- Where two arms of a scissor lift cross, this pin joins them and lets them turn on each other through 70°.
- Datum: the outer face of the outer arm's bushing.
- Stack along the pin: outer arm 0 to 27.4, a loose shim of 0.5, then the inner arm, another 27.4. Each arm has two flanged bronze bushes with a PTFE lining, bore 16 and 12 long.
- The stack needs about half a millimetre of freedom endways.
- The inner end is closed by a cap 25 across with a countersunk M5 × 14 screw.
- Load: up to 4 kN passed from arm to arm, greatest with the lift down.
- Indoors, ungreased. 400 a year.

Neither arm holds the pin, so it can be one plain journal from end to end. I turn it from C45, then harden and ground the journal, because PTFE-lined bushes wear quickly on soft or rough steel.

Its diameter is 15.96 for 0.04 of play. The 4 kN cross from one arm to the other through a solid section of 200 mm², which is 20 MPa of shear. An arm's two bushes don't share them evenly, because they alone keep the loose pin from tipping. Their middles lie 6.25 and 21.65 from the middle of the crossing, so the near bush bears 4000 × 21.65 / 15.4 = 5600 N and the far one pushes back with 1600 N. That makes 5600 / (16 × 12) = 29 MPa on average in the near bush, and more at its edge nearest the crossing; a PTFE-lined bronze bush bears that at a slow swing. The pin is bent by 1600 N × 15.4 mm = 25 N m, which is 63 MPa and little for C45.

The stack measures 55.3 and the pin 55.9 under its head, so 0.6 of end play stays however tightly the cap is screwed on: it seats on the pin and not on the arm. The M5 thread is 12 deep and ends well short of the shear plane. The 25 mm head is 3 thick, with a narrow relief beside it for the grinding wheel.

The part in build123d (millimetres):

```python
"""Centre pin."""

from functools import cache
from math import hypot, radians, tan
from build123d import *

PITCH = {2.5: 0.45, 3: 0.5, 4: 0.7, 5: 0.8, 6: 1, 8: 1.25, 12: 1.75}
TAP_DRILL = {2.5: 2.05, 3: 2.5, 4: 3.3, 5: 4.2, 6: 5, 8: 6.8, 12: 10.2}
LEAD_IN = 0.5
BASE_W = 284
WALL_T = 9.53
WALL_OUT = BASE_W / 2
WALL_IN = WALL_OUT - WALL_T
ARM_T = 15.875
ARM_STOCK = 25.4
PIN_D = 16
PIN_PLAY = 0.04
HEAD_D = 25
HEAD_T = 3
RELIEF_W = 1.1
RELIEF_D = 15.4
BUSH_FLANGE = 1
END_PLAY = 0.2
SIDE_GAP = 0.5
PIN_TAP = 12
OUTER_Y, INNER_Y = WALL_OUT + END_PLAY, WALL_IN - SIDE_GAP  # faces of the bushes' flanges
INNER_END = INNER_Y - ARM_STOCK - 2 * BUSH_FLANGE - END_PLAY
CENTRE_END = OUTER_Y + ARM_T + 2 * BUSH_FLANGE + END_PLAY
ABOVE, BELOW = (Align.CENTER, Align.CENTER, Align.MIN), (Align.CENTER, Align.CENTER, Align.MAX)
CUT = Mode.SUBTRACT


def holes(places, d, depth=None):
    with Locations(*places):
        Hole(d / 2, depth)


def drilled(places, d, depth):
    """Blind holes that end in the drill's point."""
    with Locations(*places):
        Cylinder(d / 2, depth, align=BELOW, mode=CUT)
        with Locations((0, 0, -depth)):
            Cone(0, d / 2, d / 2 / tan(radians(59)), align=BELOW, mode=CUT)


def tap_hole_depth(size, depth):
    return depth + 1.7 * PITCH[size]


def tapped(places, size, depth):
    holes(places, size, depth)
    drilled(places, TAP_DRILL[size], tap_hole_depth(size, depth))


def rod(d, z0, z1, mode=Mode.ADD):
    with Locations((0, 0, z0)):
        Cylinder(d / 2, z1 - z0, align=ABOVE, mode=mode)


def rims(builder, *wanted):
    """The round edges about z that have these (diameter, z)."""
    return [e for e in builder.edges().filter_by(GeomType.CIRCLE) if hypot(e.arc_center.X, e.arc_center.Y) < 0.01
            and any(abs(2 * e.radius - d) < 0.01 and abs(e.arc_center.Z - z) < 0.01 for d, z in wanted)]


def journal(length, stock):
    """A head under z = 0 and a hardened, ground shank, with a relief for the wheel between them. Stock is what grinding takes off each side."""
    d = PIN_D - PIN_PLAY + 2 * stock
    with BuildPart() as p:
        rod(HEAD_D, -HEAD_T, 0)
        rod(RELIEF_D, 0, RELIEF_W)
        rod(d, RELIEF_W, length)
        chamfer(rims(p, (HEAD_D, -HEAD_T)), LEAD_IN)
        chamfer(rims(p, (d, length)), LEAD_IN + stock)
    return p.part


@cache
def make_centre_pin(stock=0):
    with BuildPart() as p:
        add(journal(CENTRE_END - INNER_END, stock))
        tapped([(0, 0, CENTRE_END - INNER_END)], 5, PIN_TAP)
    return p.part


result = make_centre_pin()
```
